- Cross wall in a mobile robot's chassis. One stands at each end of the leg's pedestal; both are to be the same piece. 80 a year.
- Heights z are from the ground, x from the middle.
- Floor plate: top at z 27, M5 holes at x ±45.
- Side walls: inner faces at x ±150, M5 holes at z 36, 100 and 146.
- Two pedestal plates, 12 mm thick, end square against it at x ±84. They have M6 threads at z 42, 82, 122 and 162. The one at +84 also has 6 mm pins: a round one at z 62, and at z 142 a diamond pin that leaves play in height.
- A cover lies on top at z 187, with M4 holes at x ±60. The side walls' tops are at z 165.8.
- A small electrical box is fixed to one face by M4 screws at x ±27, z 168.
- Load: 2.1 kN up or down at x +84, reversing. Dry indoor air.

The wall must pass 2.1 kN from the pedestal into side walls and floor, and take threads in its edges. I cut it by laser from 12.7 mm 6061 plate, thick enough for M5 threads in the middle of the edge. Holes and threads follow in a jig.

It fills the 300 mm between the side walls. The middle rises to z 186.8 to carry the cover; the shoulders stop at 163.8, 2 mm below the side walls' tops.

Three windows take out weight. The strips above and below the outer ones are about 17 mm high. With half the load on each over a 34 mm window, bending gives 1,050 × 17 / 612 = 29 MPa, which is low for 6061-T6. The 18 mm left beside those windows holds the side threads, 12 mm deep.

The pedestal's screws pass through 6.6 mm holes. The pins slide in reamed 6.02 mm holes.

The part in build123d (millimetres):

```python
"""Bulkhead. Its origin is in the middle of its thickness."""

import math
from collections import namedtuple
from build123d import *

WALL = 2.2  # printed shells
PAN_Z = 20
BAND_TOP = 168
FORMED = 2.2  # wall of the thermoformed covers
TROUGH_Z = 189
FORK_W, LINER = 75, 3
PITCH = {2: 0.4, 3: 0.5, 4: 0.7, 5: 0.8, 6: 1, 8: 1.25}
CLEAR = {2: 2.4, 3: 3.4, 4: 4.5, 5: 5.5, 6: 6.6, 8: 9}  # ISO 273, medium
PIN_FIT = 0.02
SIDE_IN = FORK_W + LINER
SIDE_OUT = FORK_W + LINER + 12
FLOOR_T = 4.76
BULKHEAD_T = 12.7
FLOOR_Z = PAN_Z + FORMED
FLOOR_TOP = FLOOR_Z + FLOOR_T
WALL_X = 150
WALL_TOP = BAND_TOP - FORMED
BULKHEAD_TOP = TROUGH_Z - WALL
PEDESTAL_X, PEDESTAL_SCREWS_Z, BULKHEAD_SCREWS_Z = (SIDE_IN + SIDE_OUT) / 2, (42, 82, 122, 162), (36, 100, 146)
PEDESTAL_PINS_Z = (62, 142)
BULKHEAD_FEET = (-45, 45)
LINER_SCREW_X = 60
Unit = namedtuple("Unit", "x y length width height")  # a boxed unit with an ear at each end in x
FUSE = Unit(0, 0, 44, 24, 26)
BULKHEAD_UNIT_Z = 168


def outline(corners):
    """A face through corners (u, v) or (u, v, radius)."""
    points, ends = [Vector(*c[:2]) for c in corners], []
    for k, corner in enumerate(corners):
        here = points[k]
        if len(corner) < 3 or not corner[2]:
            ends.append((here, None, here))
            continue
        back, on = (points[k - 1] - here).normalized(), (points[(k + 1) % len(points)] - here).normalized()
        half = math.radians(back.get_angle(on)) / 2
        run = corner[2] / math.tan(half)
        ends.append((here + back * run, here + (back + on).normalized() * (corner[2] / math.sin(half) - corner[2]), here + on * run))
    edges = []
    for (start, middle, end), following in zip(ends, ends[1:] + ends[:1]):
        edges += [Edge.make_three_point_arc(start, middle, end)] if middle else []
        edges += [Edge.make_line(end, following[0])] if (end - following[0]).length > 1e-6 else []
    face = Face(Wire(edges))
    return face if face.normal_at().Z > 0 else -face


def both_sides(half):
    """An outline that is symmetric about u = 0, from its right half."""
    right = [c for c in half if c[0]]
    return right + [(-c[0], *c[1:]) for c in reversed(right)]


def oblong(u0, u1, v0, v1, radius=0):
    return [(u0, v0, radius), (u1, v0, radius), (u1, v1, radius), (u0, v1, radius)]


def prism(shape, plane, start, end):
    face = shape if isinstance(shape, Face) else outline(shape)
    return Solid.extrude(plane.offset(start) * face, plane.z_dir * (end - start))


def along_y(shape, y0, y1):
    """An outline in (x, z), extruded."""
    return prism(shape, Plane.XZ, -y1, -y0)


def join(*solids):
    add(list(solids), clean=False)


def remove(*solids):
    add(list(solids), mode=Mode.SUBTRACT, clean=False)


X, Y, Z = Vector(1, 0, 0), Vector(0, 1, 0), Vector(0, 0, 1)


def on_y(points, y):
    return [Vector(u, y, v) for u, v in points]


def rods(points, way, d, length):
    return [Solid.make_cylinder(d / 2, length, Plane(Vector(point), z_dir=way)) for point in points]


def drill(points, way, d, depth):
    remove(*rods(points, way, d, depth))


def tap(points, way, size, depth):
    """Blind threads, with the core hole that the tap runs out in."""
    drill(points, way, size, depth)
    drill(points, way, round(size - PITCH[size], 1), depth + 2.5 * PITCH[size])


def dowel_hole(points, way, d, depth, tight=False):
    """Reamed: a dowel is pressed into one piece and slides into the other."""
    drill(points, way, d + (-PIN_FIT if tight else PIN_FIT), depth)


def both(points):
    """Points, each also mirrored in x."""
    return [(side * x, y) for x, y in points for side in (1, -1)]


def unit_ears(unit):
    return [(unit.x + way * (unit.length / 2 + 5), unit.y) for way in (-1, 1)]


half = BULKHEAD_T / 2
with BuildPart() as bulkhead:
    join(along_y(both_sides([(WALL_X, FLOOR_TOP), (WALL_X, WALL_TOP - 2), (112, WALL_TOP - 2, 8), (98, BULKHEAD_TOP, 4)]), -half, half))
    for window in (oblong(-70, 70, 46, 160, 18), oblong(98, 132, 44, 146, 12), oblong(-132, -98, 44, 146, 12)):
        remove(along_y(window, -half, half))
    drill(on_y(both([(PEDESTAL_X, z) for z in PEDESTAL_SCREWS_Z]), -half), Y, CLEAR[6], BULKHEAD_T)
    dowel_hole(on_y([(PEDESTAL_X, z) for z in PEDESTAL_PINS_Z], -half), Y, 6, BULKHEAD_T)
    drill(on_y([(x, BULKHEAD_UNIT_Z) for x, _ in unit_ears(FUSE)], -half), Y, 4, BULKHEAD_T)
    for side in (1, -1):
        tap([(side * WALL_X, 0, z) for z in BULKHEAD_SCREWS_Z], -side * X, 5, 12)
    tap([(x, 0, FLOOR_TOP) for x in BULKHEAD_FEET], Z, 5, 12.5)
    tap([(x, 0, BULKHEAD_TOP) for x in (-LINER_SCREW_X, LINER_SCREW_X)], -Z, 4, 9)

result = bulkhead.part
```
